Two of these hold a small cable spool on the back of a brick-built toy robot. Each one links an upright beam to the block that carries one end of the spool.

Interfaces, measured from the plane midway between beam and block, each of which ends 0.1 mm short of it:
- Beam side: a through hole, 4.9 mm at its middle and 4.96 mm where it meets the recesses, in a beam 7.8 mm thick, with a recess of 6.2 x 0.8 mm at each end. The part must snap in, and come out again by hand.
- Block side: a cross-shaped socket, 8 mm deep, for a 4.8 mm cross with 1.8 mm arms. It grips only in its deepest 2.8 mm, and the block may not turn.

The spool with its lead weighs about 20 g, shared by two parts. Children plug it together many times. 200,000 a year.

One end has to snap and the other has to stop rotation, so the part is half friction pin and half cross axle, in acetal for its spring and low wear. The cross keys the block to the part, but only friction keeps the part from turning in its round hole. The spool's axle runs through both blocks, and that is what stops them turning.

The pin half is 7.9 mm long with a 4.94 mm shank, 0.02 mm a side over the hole at its middle, so it rubs along the middle 3.8 mm. Its bead is 5.5 mm across and opens in the far recess. To pass the hole it must close by 0.6 mm; a 3.1 mm bore and a slot 1.1 mm wide and 5.2 mm long make two fingers that can. The bead is ramped both ways, so it also pulls out.

A 6.0 mm collar sits in the near recess and sets the depth. The cross is 7.9 mm long, so it reaches through nearly all of the socket's gripping end. Its tip has a lead-in. A split mould forms the outside, and one core the bore.

CAD program (OpenSCAD, mm):

```openscad
// Axle pin.

$fn = 96;

PITCH = 8;
GAP = 0.1;  // a piece ends this far inside its grid cell
CLUTCH = 0.02;  // interference a side of every stud, pin and axle; the system's moulds hold 0.01
DRAFT = 0.6;  // degrees on every deep wall
LEAN = tan(DRAFT);
HOLE_D = 4.9;
RECESS = 0.8;
AXLE_D = 4.8;
AXLE_ARM = 1.8;
STOP_D = 6;
STOP_T = 0.7;
PIN_BORE = 3.1;
PIN_BEAD = 5.5;
PIN_SLOT = 1.1;
PIN_SLOT_L = 5.2;
LEAD_IN = 0.3;
STOP_DROP = 0.05;  // the collar reaches this far below z = 0
eps = 0.01;

module cross(d, arm) {
    intersection() {
        union() {
            square([d + 1, arm], center = true);
            square([arm, d + 1], center = true);
        }
        circle(d = d);
    }
}

// A cross axle from z = 0 down, whose far end has a lead-in.
module cross_shaft(length) {
    r = AXLE_D / 2;
    difference() {
        translate([0, 0, -length])
            linear_extrude(length)
                cross(AXLE_D, AXLE_ARM);
        translate([0, 0, -length])
            rotate_extrude()
                polygon([
                    [r - 2 * LEAD_IN, -LEAD_IN],
                    [r + LEAD_IN, -LEAD_IN],
                    [r + LEAD_IN, 2 * LEAD_IN]
                ]);
    }
}

module slot_overall(length, width) {
    hull()
        for (side = [-1, 1])
            translate([side * (length - width) / 2, 0])
                circle(d = width);
}

// From the collar to the bead, along +z: it rubs in a beam hole and snaps into the far recess.
// The oval bead is ramped both ways. The collar closes the bore.
module pin_half() {
    end = PITCH - GAP;
    r = HOLE_D / 2 + CLUTCH;
    neck = end - RECESS;
    bore_floor = STOP_T - STOP_DROP;
    difference() {
        rotate_extrude()
            polygon([
                [0, -STOP_DROP],
                [STOP_D / 2, -STOP_DROP],
                [STOP_D / 2, STOP_T],
                [r, STOP_T],
                [r, neck],
                [PIN_BEAD / 2 + 0.15, end - 0.5],
                [r - 0.1, end],
                [0, end]
            ]);
        translate([0, 0, neck])
            linear_extrude(RECESS + eps)
                difference() {
                    circle(STOP_D);
                    slot_overall(PIN_BEAD, 2 * r + 0.02);
                }
        translate([0, 0, bore_floor])
            cylinder(
                h = end - bore_floor + eps,
                r1 = PIN_BORE / 2 - (end - bore_floor) * LEAN,
                r2 = PIN_BORE / 2 + eps * LEAN
            );
        translate([-PIN_SLOT / 2, -STOP_D, end - PIN_SLOT_L])
            cube([PIN_SLOT, 2 * STOP_D, PIN_SLOT_L + eps]);
    }
}

module axle_pin() {
    pin_half();
    cross_shaft(PITCH - GAP);
}

axle_pin();
```
